One end of this link hangs in a lever and the other screws into an adjusting sleeve. Together they tilt the foot of a small toy walker.

Let z = 0 be the axis of the lever's hole, which runs along x, and let x = 0 be the sleeve's axis, which runs straight down. The lever is a plate from x = 1.65 to 3.85 mm. Its hole is 1.75 mm, countersunk at 45° on the side facing the sleeve, 1.1 mm deep, which leaves a plain hole from x = 2.75 to 3.85. The sleeve is tapped M1.6 from z = −8.7 to −15.2. Below that it has an open slot down to −26.2.

The link pushes and pulls with up to 16 N, and must rock a few degrees in the lever without coming out. It should allow 2 mm of adjustment each way with the thread fully engaged. A child may handle it. The yearly number is 100,000.

Made like a bicycle spoke, the link is one piece of 1.6 mm stainless wire: headed, bent once and threaded. The 2.8 mm head stands 0.15 mm clear of the plate and keeps the hook in its hole. The wire is threaded through the lever from the head's side, then swung down.

The bend has a 3.2 mm radius and lies in the countersink, which leaves room to rock. The load is about 3.3 mm off the sleeve's axis, so 16 N bends the wire by up to 53 N·mm. In the thread's core, 1.17 mm across, that is at most 340 MPa, which hard-drawn stainless wire bears. The sleeve's M1.6 thread sets the diameter. A spoke's thread is rolled and grows beyond its wire: on the full 1.6 mm it would come to about 1.8 mm, too big for the sleeve and the lever's hole. So the end to be threaded is first ground down to about 1.35 mm, and M1.6 is rolled on that.

The straight leg ends at z = −19.2, inside the slot. It can come out 4 mm before it leaves the tapped length. A thread 13 mm long reaches up to −6.2, which allows 2.5 mm the other way.

The part in FreeCAD (millimetres):

```python
"""Strut wire. From the root of its hook, which points along X, straight down."""

import FreeCAD as App
import Part
from FreeCAD import Vector

EDGE = 0.4  # the lever's plate is so much thinner than its ends
LEAD = 0.3
GAP = 0.15  # end play between neighbours
KNEE_HEIGHT = 38.5
LEVER_HOLE = Vector(-14.5, 1.2, 0)
LINK = 2.6  # thickness of the lever's ends
WIRE_D = 1.6
WIRE_BEND = 3.2
WIRE_END = 20.5
WIRE_HEAD_D, WIRE_HEAD = 2.8, 0.8  # the hook is headed like a spoke
ROD_X = LINK + GAP  # middle of the lever's plate, from the sleeve's axis
WIRE_DROP = KNEE_HEIGHT + LEVER_HOLE.y - WIRE_END
LEVER_PLATE = LINK - EDGE
HOOK = ROD_X + LEVER_PLATE / 2 + GAP + WIRE_HEAD


def shank(d, x0, x1):
    """A round along X."""
    return Part.makeCylinder(d / 2, x1 - x0, Vector(x0, 0, 0), Vector(1, 0, 0))


wire = Part.makeCylinder(WIRE_D / 2, WIRE_DROP - WIRE_BEND, Vector(0, 0, -WIRE_DROP))
section = Part.Face(Part.Wire(Part.makeCircle(WIRE_D / 2, Vector(0, 0, -WIRE_BEND))))
bend = section.revolve(Vector(WIRE_BEND, 0, -WIRE_BEND), Vector(0, 1, 0), 90)
hook = shank(WIRE_D, WIRE_BEND, HOOK - WIRE_HEAD)
head = shank(WIRE_HEAD_D, HOOK - WIRE_HEAD, HOOK)
wire = wire.fuse([bend, hook, head]).removeSplitter()

ends = [
    e
    for e in wire.Edges
    if abs(e.CenterOfMass.z + WIRE_DROP) < 1e-4 or abs(e.CenterOfMass.x - HOOK) < 1e-4
]
wire = wire.makeChamfer(LEAD, ends)

result = wire
Part.show(result)
```
